- Closes the floor, front and rear of an inspection robot's tub against dust and splash, and carries a 15 kg battery.
- Datum: robot's centre on the ground; x forward, z up, mm.
- Side plates: inner faces at y ±216, edge through (x, z) 493,468; 493,207; 430,144; -493,144; -493,381; -406,468. A cross tube rests on it at x -375 to -345, z 468.
- Floor: hatch frame inside, opening 264 x 374, centred, with a 9 wide seal round it. M4 at x ±149, y 0 and ±120; at x ±85, y ±204. M6 at x -410 and -200, y ±131.
- Rear: door frame, opening 242 x 108 at z 227, same seal; M4 at y 0 and ±115, z 227 ±70. M16 knob at y -180, z 227. M4 clinch nuts at y ±166, z 345.
- Front: 80 mm fan at z 256, screws 71.5 square; M12 sensors at y ±150, z 236.
- 40 a year.

The pan has to follow six straight runs of the side plates and stay tight. Separate flats would need five welds across the tub, so I fold one laser-cut strip of S235, 432 wide, with five bends of 1.5 mm inside radius. Only its long edges are then welded to the plates.

The sheet is 1.5 mm. Side plates and frames stiffen it, and every cut-out is made flat on the laser before folding. The last 61 mm fold level, so that the rear cross tube has a face to be welded to.

Hatch and door cut-outs are 10 mm larger all round than the clear openings: 284 x 394 and 262 x 128. That leaves a recess as deep as the sheet against each frame, where the 9 mm seal lies with 1 mm to spare. The lid then closes flat on the pan, and its screws pass outside the seal.

CAD program (build123d, mm):

```python
"""Belly pan."""

from collections import namedtuple
from functools import cache
from build123d import *

SIDE_Y = 220
SIDE_T = 4
THIN = 1.5
TUB_Z = 144
FRAME_Z = 468
TUBE = 30
CROSS_X = (-360, -150, 150, 360)
STRAP_X = (-410, -200)
STRAP_Y = 131
HATCH_SIDE_X = (-85, 85)
TAIL_SCREW_Y = 166
BELLY_FLAT = 430
TAIL_SCREW_Z = 345
HATCH_RIM = 29
HATCH_OPENING = (264, 374)
DOOR_OPENING = (242, 108)
DOOR_RIM = 22
DOOR_Z = 227
RELEASE_Y = -180
LOW_SENSOR_Y = 150
FAN = 80
FAN_HOLES = 71.5
FAN_Z = 256
SKIN = 2
END = 495
TAIL_Z = 386
SWITCH_NECKS = (32, 16, 24)
HATCH_SEAL_W = 9
PANEL_HOLE = 12.3
INSIDE_Y = SIDE_Y - SIDE_T
FLOOR_Z = TUB_Z + THIN
PITCH = {3: 0.5, 4: 0.7, 5: 0.8, 6: 1, 8: 1.25, 10: 1.5}
CLEAR = {3: 3.4, 4: 4.5, 5: 5.5, 6: 6.6, 8: 9, 10: 11}
UP = (Align.CENTER, Align.CENTER, Align.MIN)
Holes = namedtuple("Holes", "places d depth kind mouth", defaults=("drill", 0))


def facing(at, way, x=None):
    """A place whose z points that way."""
    return Location(Plane(at, x_dir=x, z_dir=way))


def rod(d, z0, z1, mode=Mode.ADD):
    with Locations((0, 0, min(z0, z1))):
        Cylinder(d / 2, abs(z1 - z0), align=UP, mode=mode)


def drill(*groups):
    for holes in groups:
        with Locations(*holes.places):
            rod(holes.d, 0.5 * (holes.kind != "blind"), -holes.depth, Mode.SUBTRACT)
            if holes.kind == "dowel":  # the drill goes 0.5 deeper than the reamer, and leaves its point
                pilot = holes.d - 0.2
                rod(pilot, 0, -holes.depth - 0.5, Mode.SUBTRACT)
                with Locations(Pos(0, 0, -holes.depth - 0.5) * Rot(180, 0, 0)):
                    Cone(pilot / 2, 0, 0.3 * pilot, align=UP, mode=Mode.SUBTRACT)
            if holes.kind == "blind":  # the tapping drill goes three pitches deeper
                rod(holes.d - PITCH[holes.d], 0, -holes.depth - 3 * PITCH[holes.d], Mode.SUBTRACT)
            if holes.mouth:
                with Locations((0, 0, (holes.d - holes.mouth) / 2)):
                    Cone(holes.d / 2, holes.mouth / 2 + 0.3, (holes.mouth - holes.d) / 2 + 0.3, align=UP, mode=Mode.SUBTRACT)


def strip(points, t, plane):
    """The section of a folded strip: its left face runs through points, and each bend has an inside radius of t."""
    points = [Vector(p) for p in points]
    ways = [(b - a).normalized() for a, b in zip(points, points[1:])]
    other = beside(points, t)
    with BuildSketch(plane) as sketch:
        Polygon(*(other + points[::-1]), align=None)
        for k in range(1, len(points) - 1):
            left_turn = ways[k - 1].cross(ways[k]).Z > 0
            for corner, radius in ((points[k], t if left_turn else 2 * t), (other[k], 2 * t if left_turn else t)):
                fillet(sketch.vertices().sort_by_distance(corner)[0], radius)
    return sketch.sketch


def beside(points, distance):
    """A line of straight pieces, moved to its right."""
    points = [Vector(p) for p in points]
    rights = [(b - a).normalized().cross(Vector(0, 0, 1)) for a, b in zip(points, points[1:])]
    return [p + (a + b) * (distance / (1 + a.dot(b))) for p, a, b in zip(points, rights[:1] + rights, rights + rights[-1:])]


CLINCH_HOLE = 5.4


def tub_profile():
    """The tub's outside as seen from the right: down the front, along the belly, up the rear, and forward up a slope."""
    end = END - SKIN
    knee, shoulder = TUB_Z + end - BELLY_FLAT, TAIL_Z - 5
    return [(end, FRAME_Z), (end, knee), (BELLY_FLAT, TUB_Z), (-end, TUB_Z), (-end, shoulder), (FRAME_Z - shoulder - end, FRAME_Z)]


HATCH_X, HATCH_Y = [(size + HATCH_RIM) / 2 + 2.5 for size in HATCH_OPENING]  # the lines of its screws
HATCH_END_SCREWS = [Pos(x, y) for x in (-HATCH_X, HATCH_X) for y in (-120, 0, 120)]
HATCH_SIDE_SCREWS = [Pos(x, y) for x in HATCH_SIDE_X for y in (-HATCH_Y, HATCH_Y)]
HATCH_SCREWS = HATCH_END_SCREWS + HATCH_SIDE_SCREWS
STRAP_SCREWS = [facing((x, y, TUB_Z), (0, 0, -1)) for x in STRAP_X for y in (-STRAP_Y, STRAP_Y)]
TAIL_SCREWS = [facing((-END, y, TAIL_SCREW_Z), (-1, 0, 0)) for y in (-TAIL_SCREW_Y, TAIL_SCREW_Y)]
INTAKE = facing((END - SKIN, 0, FAN_Z), (1, 0, 0), (0, 1, 0))
DOOR_AT, RELEASE_AT = [facing((SKIN - END, y, DOOR_Z), (-1, 0, 0), (0, -1, 0)) for y in (0, RELEASE_Y)]
DOOR_SCREWS = [Pos(x, side * (DOOR_OPENING[1] / 2 + DOOR_RIM - 6)) for x in (-115, 0, 115) for side in (-1, 1)]
LOW_SONARS = [facing((END - SKIN, side * LOW_SENSOR_Y, FAN_Z - 20), (1, 0, 0)) for side in (-1, 1)]
FAN_SCREWS = [Pos(x * FAN_HOLES / 2, y * FAN_HOLES / 2) for x in (-1, 1) for y in (-1, 1)]


def around_opening(size, wider=0, plane=Plane.XY, radius=None):
    with BuildSketch(plane) as opening:
        RectangleRounded(size[0] + 2 * wider, size[1] + 2 * wider, radius or 3 + wider)
    return opening.sketch


@cache
def make_belly_pan():
    with BuildPart() as pan:
        extrude(strip(tub_profile() + [(CROSS_X[0] + TUBE / 2, FRAME_Z)], THIN, Plane.XZ), INSIDE_Y, both=True)
        extrude(around_opening(HATCH_OPENING, HATCH_SEAL_W + 1, Plane.XY.offset(TUB_Z)), THIN, mode=Mode.SUBTRACT)
        extrude(around_opening(DOOR_OPENING, HATCH_SEAL_W + 1, Plane(DOOR_AT)), -THIN, mode=Mode.SUBTRACT)
        drill(Holes([p * Pos(0, 0, FLOOR_Z) for p in HATCH_SCREWS] + [INTAKE * p for p in FAN_SCREWS] + [DOOR_AT * p for p in DOOR_SCREWS], CLEAR[4], THIN),
              Holes(TAIL_SCREWS, CLINCH_HOLE, THIN + SKIN), Holes([INTAKE], FAN - 4, THIN), Holes(STRAP_SCREWS, CLEAR[6], THIN),
              Holes(LOW_SONARS, PANEL_HOLE, THIN), Holes([RELEASE_AT], SWITCH_NECKS[1] + 0.4, THIN))
    return pan.part


result = make_belly_pan()
```
